A 2 W LED lights the way for a crawlspace rover from behind a window in its plastic front wall. This part holds the LED and must get rid of its heat inside a closed hull. Datum: the lamp's axis at the wall's inner face.

- The wall is 6 mm thick, with 4.5 mm holes for M4 x 12 screws at 17 mm left and right, 17 mm up.
- The LED's board is 20 mm across and 1.6 mm thick, with M3 x 6 screws 19 mm apart, one above the other.
- The reflector has a 38 mm flange that rests at the datum face. Behind it the body is 34.6 mm across and 14.4 mm long, and must end 3 mm in front of the LED's board.
- Two 1.3 mm leads leave to the rover's right through a 5 mm grommet.
- Room: 22 mm to the left, 24 mm up and down, 40 mm back. To the right a post leaves 22.5 mm for the first 7.5 mm back; behind it there are 40 mm.
- The camera's pivot pin lies in the wall to the left, 11 mm back and level with the lamp's axis. Its 8 mm head ends 22.1 mm from that axis, and only this part keeps the pin from sliding out.
- 100 a year.

Heat decides the material: printed plastic would keep the 2 W at the LED. I mill the holder from a 6061 block, 43.6 x 45 x 25 mm, which nearly fills the height available and the width beside the post. Its left side stands 0.3 mm from the pivot pin's head and so keeps the pin in. Its sides and back give about 6,300 mm², so at an assumed 10 W/m²K the rise is 2 / 0.063 = 32 K. The narrow gaps round it may raise that, so it has to be tested.

A 35 mm bore clears the reflector's body and leaves a rim for its flange. It is 19 mm deep: 14.4 for the reflector, 3 for the gap and 1.6 for the board. The 6 mm floor left behind takes the LED's two M3 screws and spreads the heat.

The M4 threads lie in the upper corners, where the round bore leaves the most metal, and are 9 mm deep for the 6 mm of screw that enters. A 5 mm cross hole, 16 mm back, lets the leads out beside the LED.

CAD program (build123d, mm):

```python
"""Lamp holder. Carries the LED and takes its heat. Origin at the datum; x points to the rover's left, y up, z forward."""

from build123d import *

LAMP_SCREWS = [(17, 17), (-17, 17)]
HOLDER_W, HOLDER_H, HOLDER_L, HOLDER_R, HOLDER_BORE, HOLDER_DEPTH = 43.6, 45, 25, 3, 35, 19
HOLDER_TAP, HOLDER_DRILL, HOLDER_WIRE_D, HOLDER_WIRE_Z = 9, 12, 5, -16
STAR_PCD = 19
STAR_SCREWS = [(0, STAR_PCD / 2), (0, -STAR_PCD / 2)]


def frame(origin, up, x=None):
    """A place whose z axis points along up."""
    return Plane(origin, x_dir=x, z_dir=up).location


def over(points, z=0):
    """Places on a face that looks up."""
    return [Pos(x, y, z) for x, y in points]


with BuildPart() as holder:
    with BuildSketch():
        RectangleRounded(HOLDER_W, HOLDER_H, HOLDER_R)
    extrude(amount=-HOLDER_L)
    Hole(HOLDER_BORE / 2, HOLDER_DEPTH)
    with Locations(*over(LAMP_SCREWS)):
        Hole(2, HOLDER_TAP)
        Hole(1.65, HOLDER_DRILL)
    with Locations(*over(STAR_SCREWS)):
        Hole(1.5)
    with Locations(frame((-HOLDER_W / 2, 0, HOLDER_WIRE_Z), (-1, 0, 0))):
        Hole(HOLDER_WIRE_D / 2, HOLDER_W / 4)

result = holder.part
```
